- The face of a robot arm on which any maker's gripper is mounted.
- Gripper side: ISO 9409-1-50-4-M6, with a 63 mm spigot, 31.5 mm recess, four M6 on a 50 mm circle at 45° and a 6 mm pin hole at 0°. This face lies at z = 13.7.
- Arm side, z = 0: the end of a tube, 63.96 mm across there and 70 mm further back. A light ring begins 3.2 mm behind the end.
- The tube has four M3 threads, 8 mm deep, on a 54 mm circle from 22.5°. Two 3 mm pins stand 4 mm proud on the same circle, at 90° and 180°.
- Load: 12 kg with its centre 80 mm ahead of the face; up to 54 Nm twisting or bending.
- Dust must not get into the arm through it.
- Yearly number: 1,000.

The gripper's position depends on the spigot, recess and rear pilot being concentric, so the flange is turned from 6061-T6 and then drilled and milled.

A rim 3 mm deep and 64 mm in bore slips over the tube's end and centres the flange. The tube's two pins take the twist, 54 / (2 × 0.027) = 1000 N each, in slots 3.04 mm wide and 5 mm deep. The slots run radially, so the pins stop rotation and leave the centring to the pilot. As they stand 90° apart and not opposite each other, full twist also pushes the flange sideways, with up to 1000 × √2 = 1400 N. The pilot bears that on 64 × 2.4 mm, at a harmless 9 MPa.

The M6 threads are 9 mm deep. With drill run-out and point they still end about 1 mm short of the back, so no dust passes through them.

The M3 screws are sunk from the front in 6.2 mm bores, with their heads 5.7 mm below the face. Those bores stay inside the 63 mm spigot, which therefore remains a full circle for the gripper. They also keep 4 mm of metal to the M6 holes.

CAD program (FreeCAD, mm):

```python
"""Tool flange. The tube's end, the brief's z = 0, is at z = 37 here, and the gripper's face at z = 50.7."""

import FreeCAD as App
import Part
from FreeCAD import Vector
from math import atan2, cos, degrees, radians, sin

TOOL_LENGTH = 113.2  # J5 to the flange face
LEAD_IN = 0.5
FIT = 0.02  # play of a pilot or a bonded seat, a side
SLOT_TRAVEL = 0.4  # of a dowel in its radial slot
PITCH = {2: 0.4, 2.5: 0.45, 3: 0.5, 4: 0.7, 5: 0.8, 6: 1, 8: 1.25}
CLEARANCE = {2: 2.4, 2.5: 2.9, 3: 3.4, 4: 4.5, 5: 5.5, 6: 6.6, 8: 9, 10: 11}
RIM = 1.5  # the bright rim beside each seam band
RUN_GAP = 0.5


class Collar:
    """Where two links meet: a keyed spigot in a socket, and radial screws under a seam band. The faces are dry, and hold 1200 N at an M4 and 650 N at an M3."""

    def __init__(c, r, screw):
        c.r, c.screw = r, screw
        c.band = 2.5 * c.screw + 1
        c.length = RIM + c.band + RUN_GAP


TOOL_COLLAR = Collar(35, 3)


class Size:
    """One size of joint. Its z runs from the housing's output face toward the cap, and x toward the neck."""

    def __init__(s, tee):
        s.tee = tee


SMALL = Size(tee=52)
END_LENGTH = TOOL_LENGTH - SMALL.tee - TOOL_COLLAR.length
FLANGE_BACK = 34
NOSE_R = 32
NOSE_END = 37
ISO_SPIGOT_R, ISO_SPIGOT, ISO_RECESS_R, ISO_RECESS, ISO_CIRCLE_R, ISO_SCREW = 31.5, 6, 15.75, 6, 25, 6
END_SCREW_R, END_SCREW_SEAT, END_SCREW_BORE = 27, 42, 6.2
MOUTH_D = 6.6  # the broken edge of each hole in the tool face
END_DOWEL = 3
END_SLOT_DEPTH = 5


def half_section(*points):
    """A closed outline of (radius, z), to be revolved about z."""
    corners = [Vector(r, 0, z) for r, z in points]
    return Part.Face(Part.makePolygon(corners + corners[:1]))


def revolved(section):
    return section.revolve(Vector(0, 0, 0), Vector(0, 0, 1), 360)


def chamfered(*corners):
    """Corners (radius, z); a third number breaks that corner by a chamfer."""
    points = []
    for before, corner, after in zip(corners[-1:] + corners[:-1], corners, corners[1:] + corners[:1]):
        here = Vector(corner[0], corner[1], 0)
        ends = [here + (Vector(p[0], p[1], 0) - here).normalize() * corner[2] for p in (before, after)] if corner[2:] else [here]
        points += [(p.x, p.y) for p in ends]
    return points


def circle(r, count, turn=0):
    return [(r * cos(radians(turn + 360 * k / count)), r * sin(radians(turn + 360 * k / count))) for k in range(count)]


def on_face(points, z):
    return [Vector(x, y, z) for x, y in points]


def tap_drill(d):
    return d - PITCH[d]


def tapped_hole(d, depth):
    """A blind thread below z = 0, with the drill's run-out and point."""
    r, drilled = tap_drill(d) / 2, depth + 2 * PITCH[d]
    return revolved(half_section((0, 0), (d / 2, 0), (d / 2, -depth), (r, -depth), (r, -drilled), (0, -drilled - 0.6 * r)))


def reamed_hole(d, depth):
    """A blind dowel hole, drilled 1 deeper."""
    r = d / 2 - 0.1
    return revolved(half_section((0, 0), (d / 2, 0), (d / 2, -depth), (r, -depth), (r, -depth - 1), (0, -depth - 1 - 0.6 * r)))


def cut_dowel_slots(shape, d, points, z0, z1):
    """Each slot points at the axis, so that the pilot alone centres the piece and the dowel only keeps it from turning."""
    a, r = SLOT_TRAVEL / 2, d / 2 + FIT
    outline = Part.Wire([
        Part.LineSegment(Vector(-a, -r, 0), Vector(a, -r, 0)).toShape(),
        Part.Arc(Vector(a, -r, 0), Vector(a + r, 0, 0), Vector(a, r, 0)).toShape(),
        Part.LineSegment(Vector(a, r, 0), Vector(-a, r, 0)).toShape(),
        Part.Arc(Vector(-a, r, 0), Vector(-a - r, 0, 0), Vector(-a, -r, 0)).toShape(),
    ])
    slot = Part.Face(outline).extrude(Vector(0, 0, z1 - z0))
    places = [App.Placement(Vector(x, y, z0), App.Rotation(Vector(0, 0, 1), degrees(atan2(y, x)))) for x, y in points]
    return shape.cut([slot.transformed(place.toMatrix()) for place in places])


def hole_mouth(d):
    """The cone of a chamfer mill, d across at z = 0."""
    return Part.makeCone(0, d / 2, d / 2, Vector(0, 0, -d / 2))


def plain_hole(d, depth):
    return Part.makeCylinder(d / 2, depth, Vector(0, 0, -depth))


def cut(shape, cutter, places):
    return shape.cut([cutter.translated(place) for place in places])


END_SCREWS, END_DOWELS = circle(END_SCREW_R, 4, 22.5), circle(END_SCREW_R, 4, 90)[:2]
ISO_SCREWS, ISO_DOWEL = circle(ISO_CIRCLE_R, 4, 45), circle(ISO_CIRCLE_R, 1)


def tool_flange_section():
    back, step, recess = FLANGE_BACK, END_LENGTH - ISO_SPIGOT, END_LENGTH - ISO_RECESS
    return chamfered((0, NOSE_END), (NOSE_R, NOSE_END), (NOSE_R, back, 0.3), (TOOL_COLLAR.r, back, 0.3), (TOOL_COLLAR.r, step, 2.5), (ISO_SPIGOT_R, step),
                     (ISO_SPIGOT_R, END_LENGTH, 1), (ISO_RECESS_R, END_LENGTH, LEAD_IN), (ISO_RECESS_R, recess), (0, recess))


flange = revolved(half_section(*tool_flange_section()))
flange = cut(flange, tapped_hole(ISO_SCREW, 9), on_face(ISO_SCREWS, END_LENGTH))
flange = cut(flange, reamed_hole(ISO_SCREW, 8), on_face(ISO_DOWEL, END_LENGTH))
flange = cut_dowel_slots(flange, END_DOWEL, END_DOWELS, NOSE_END, NOSE_END + END_SLOT_DEPTH)
flange = cut(flange, plain_hole(CLEARANCE[3], END_SCREW_SEAT - NOSE_END), on_face(END_SCREWS, END_SCREW_SEAT))
flange = cut(flange, plain_hole(END_SCREW_BORE, END_LENGTH - END_SCREW_SEAT), on_face(END_SCREWS, END_LENGTH))
flange = cut(flange, hole_mouth(MOUTH_D), on_face(ISO_SCREWS + ISO_DOWEL + END_SCREWS, END_LENGTH))

result = flange.removeSplitter()
Part.show(result)
```
